Wires pass through the middle of a robot joint inside this tube, which also carries the output's rotation back to a magnetic encoder at the rear. Taking z = 0 at the front end of the output flange's hub, the hub has an 18 mm bore to z = 10 and two M3 set screws at z = 2.5, 90° apart; a motor shaft with a 20 mm bore spins round the tube from z = 10.5 to 112.5 at about 1,500 rpm, an encoder ring with a 17.026 mm bore, bonded on, takes z = 113 to 116, and a 17 × 23 × 4 ball bearing z = 116 to 120. A grommet made for a 15 mm bore closes the front round the wires, the output turns at 90°/s, and 400 are needed a year.

Space is the difficulty: a 15 mm bore for the wires and a 20 mm shaft outside. A Ø19 tube leaves 2 mm of wall and 0.5 mm of air to the spinning shaft.

The tail has to shrink to 17 mm for ring and bearing, where only 1 mm of wall remains. Stainless 304 is stiff enough for that, does not rust, and is hardly magnetic, which suits an encoder ring mounted directly on it.

The tube is turned to 120 mm. Its front 11.5 mm is Ø17.98, a close fit in the hub. At the rear, a shoulder at z = 113 stops the encoder ring, and the bearing presses on next to it with 0.006 mm of interference.

One milled flat, 0.5 mm deep and 5 mm long, lies under the first set screw. It brings the tube back to nearly the same angle when refitted; the encoder's zero must then be set again.

The model, in CadQuery:

```python
"""Large cable tube. The hub's front end, z = 0 in the text, is z = -15 here; +z runs to the rear in both. Brings the output's angle to the rear. Its turned tail carries the encoder ring against a shoulder, and the ball bearing next to it."""

import cadquery as cq

JOURNAL_PRESS = 0.006
CLOSE = 0.02
bearing_w, tip_seal_w = 7, 4
tube, tube_bore = 19, 15
tube_bearing_d, tube_bearing_w = 17, 4
SPLINE_FACE = -1
FLAT = 0.5
NEST = 3
HUB_L = 5
WASHER_T = 0.5
SCREEN_T = 0.5
SCALE_W = 2.5
SCALE_HUB = 3.5
AIR = 0.5
CHAMFER = 0.3

gap = 10
ring_end, hat_t = 30, 3
cap_t, spigot = 4, 6
stack = 20
brake_w = 15

hat_end = ring_end + hat_t
shoulder = hat_end + cap_t
iron_start = shoulder + spigot
iron_end = iron_start + stack
rear_bearing = iron_end + spigot - NEST
plate_end = rear_bearing + bearing_w + 2
brake_end = plate_end + brake_w
screen_end = brake_end + WASHER_T + SCREEN_T
motor_ring = screen_end + AIR
shaft_start, shaft_end = SPLINE_FACE - tip_seal_w + AIR, motor_ring + SCALE_W + SCALE_HUB
output_ring = shaft_end + AIR
carrier = output_ring + SCALE_W + AIR
tube_start, tube_end = -gap - HUB_L, carrier + tube_bearing_w

step = shaft_start + 1
seat, journal = tube - 1 - CLOSE, tube_bearing_d + JOURNAL_PRESS

body = (
    cq.Workplane("XZ")
    .polyline([
        (tube_bore / 2, tube_start),
        (seat / 2 - CHAMFER, tube_start),
        (seat / 2, tube_start + CHAMFER),
        (seat / 2, step),
        (tube / 2, step),
        (tube / 2, output_ring),
        (journal / 2, output_ring),
        (journal / 2, tube_end - CHAMFER),
        (journal / 2 - CHAMFER, tube_end),
        (tube_bore / 2, tube_end),
    ])
    .close()
    .revolve(360, (0, 0, 0), (0, 1, 0))
)

flat_x = (tube - 1) / 2 - FLAT
flat = (
    cq.Workplane("XY")
    .box(tube - flat_x, tube, HUB_L, centered=(False, True, False))
    .translate((flat_x, 0, tube_start))
)

result = body.cut(flat)
```
